Please design the piece that holds a geared motor in line with a fuel sensor's hot end cover. Take the cover's back face as z = 0.

The cover reaches 180 °C. It has a central boss 99.9 mm in diameter and 13 high, and three M12 tapped holes on a 136 mm circle, one at the top. The motor's face lies at z = 93, with a 79.95 mm spigot 3 long and four 7 mm holes at 45° on a 100 mm circle. The motor weighs 4.6 kg, centred about 62 mm beyond its face, and should stay cool.

Its shaft carries a magnet cup 73 mm across, from z = 16 to 51, which must run true to the cover and come out with the motor. A tube crosses between z = 50 and 75, so stay within 56 mm of the axis there. Quantity: 400 a year.

Alignment and heat decide this piece; the motor's weight, 45 N at 155 mm, is a light load. It is sand cast in ductile iron on a core, then turned so that both registers run true.

A 100 mm bore fits the cover's boss and an 80 mm bore the motor's spigot. Between them the bore is 77 mm, which lets the 73 mm cup out with 2 mm all round. The motor screws into four M6 threads through an 11 mm flange.

The neck, 90 mm outside, is the main barrier to heat: 32 W/mK x 1,705 mm² / 62 mm is about 0.9 W/K. Milling the foot back by 6 mm leaves three feet of 22 mm round the M12 holes, which cuts the flow by a little under a fifth more. The price is that the front register engages over only 6 mm of the boss, whose end has a 1 mm chamfer.

The model, in CadQuery:

```python
"""Console."""

import cadquery as cq

REAR_D = 160
REAR_PCD = 136
FLANGE_T = 48
FLANGE_BACK = 35
FLANGE_BOSS_D = 100
CONSOLE_L = 93
FOOT_T = 6
FOOT_D = 22
CONSOLE_T = 14
CONSOLE_D = 90
CONSOLE_BORE = 77
B5_D, B5_T, B5_PCD, B5_SPIGOT = 120, 11, 100, 80  # the gearbox's output flange, DIN 42948 A 120
EDGE = 0.5
BOSS_TOP = FLANGE_T - FLANGE_BACK + 1
SPIGOT_Z = CONSOLE_L - 4

# Points (diameter, z) of the turned contour
CONSOLE_OUT = [
    (REAR_D, FOOT_T),
    (REAR_D, FOOT_T + CONSOLE_T),
    (CONSOLE_D, FOOT_T + CONSOLE_T),
    (CONSOLE_D, CONSOLE_L - B5_T),
    (B5_D, CONSOLE_L - B5_T),
    (B5_D, CONSOLE_L),
]
CONSOLE_IN = [
    (FLANGE_BOSS_D, FOOT_T),
    (FLANGE_BOSS_D, BOSS_TOP),
    (CONSOLE_BORE + 2 * EDGE, BOSS_TOP),
    (CONSOLE_BORE, BOSS_TOP + EDGE),
    (CONSOLE_BORE, SPIGOT_Z - EDGE),
    (CONSOLE_BORE + 2 * EDGE, SPIGOT_Z),
    (B5_SPIGOT, SPIGOT_Z),
    (B5_SPIGOT, CONSOLE_L - EDGE),
    (B5_SPIGOT + 2 * EDGE, CONSOLE_L),
]

console = (
    cq.Workplane("XZ")
    .polyline([(d / 2, z) for d, z in CONSOLE_OUT + CONSOLE_IN[::-1]])
    .close()
    .revolve(360, (0, 0, 0), (0, 1, 0))
)

# three small feet, in place of a full face, cut the heat flow to the motor by a little under a fifth
feet = (
    cq.Workplane("XY")
    .polarArray(REAR_PCD / 2, 90, 360, 3)
    .circle(FOOT_D / 2)
    .extrude(FOOT_T)
)
console = console.union(feet)

console_holes = (
    cq.Workplane("XY")
    .polarArray(REAR_PCD / 2, 90, 360, 3)
    .circle(13.5 / 2)
    .extrude(FOOT_T + CONSOLE_T)
)
b5_holes = (
    cq.Workplane("XY", origin=(0, 0, CONSOLE_L))
    .polarArray(B5_PCD / 2, 45, 360, 4)
    .circle(6 / 2)
    .extrude(-B5_T)
)

result = console.cut(console_holes).cut(b5_holes)
```
